The control surfaces of a drone turn on small pinned hinges with round, barbed legs. Most legs pass through a plywood spar that is too thin to hold them alone.

Requirements for the piece behind the spar:
- take a 4 mm leg, square to the spar, which reaches between 5 and 8 mm beyond the spar's rear face;
- sit on that flat face and hold the leg with epoxy;
- fit between skins that are 8.9 mm apart at the thinnest surface;
- hold a pull of 145 N, which is a stalled servo acting on one hinge;
- be the same for every surface, 1,560 pieces a year.

One plain block serves every spar: 8 mm deep, 20 mm wide and 7.4 mm high.

The depth covers the longest leg, which reaches 8 mm past the spar, so every leg is held to its tip. The height passes between the skins at the thinnest surface with about 1.5 mm to spare. The width gives the glue on the spar most of its area, where height is scarce.

A 4.2 mm bore runs straight through. It leaves 0.1 mm of epoxy round the leg, and excess can escape at the back. Past the 0.1 mm of glue on the spar, even the shortest leg has π × 4 × 4.9 = 62 mm² in the block, so 145 N shears the glue at 2.4 MPa, before the spar takes any share.

The blocks are printed in nylon powder, where they fill gaps between larger pieces.

The model, in build123d:

```python
"""Hinge block. Bonded behind a hinge spar, so that a hinge's leg is held over its whole length."""

from build123d import *

FIT = 0.2
HINGE_LEG_D = 4
HINGE_BLOCK = (8, 20, 7.4)
LOW = (Align.CENTER, Align.CENTER, Align.MIN)
CUT = Mode.SUBTRACT


def round_bar(d, a, b, mode=Mode.ADD):
    """A cylinder from a to b, in the open builder."""
    run = Vector(b) - Vector(a)
    with Locations(Plane(a, z_dir=run)):
        Cylinder(d / 2, run.length, align=LOW, mode=mode)


with BuildPart() as part:
    Box(*HINGE_BLOCK, align=(Align.MIN, Align.CENTER, Align.CENTER))
    round_bar(HINGE_LEG_D + FIT, (0, 0, 0), (HINGE_BLOCK[0], 0, 0), CUT)

result = part.part
```
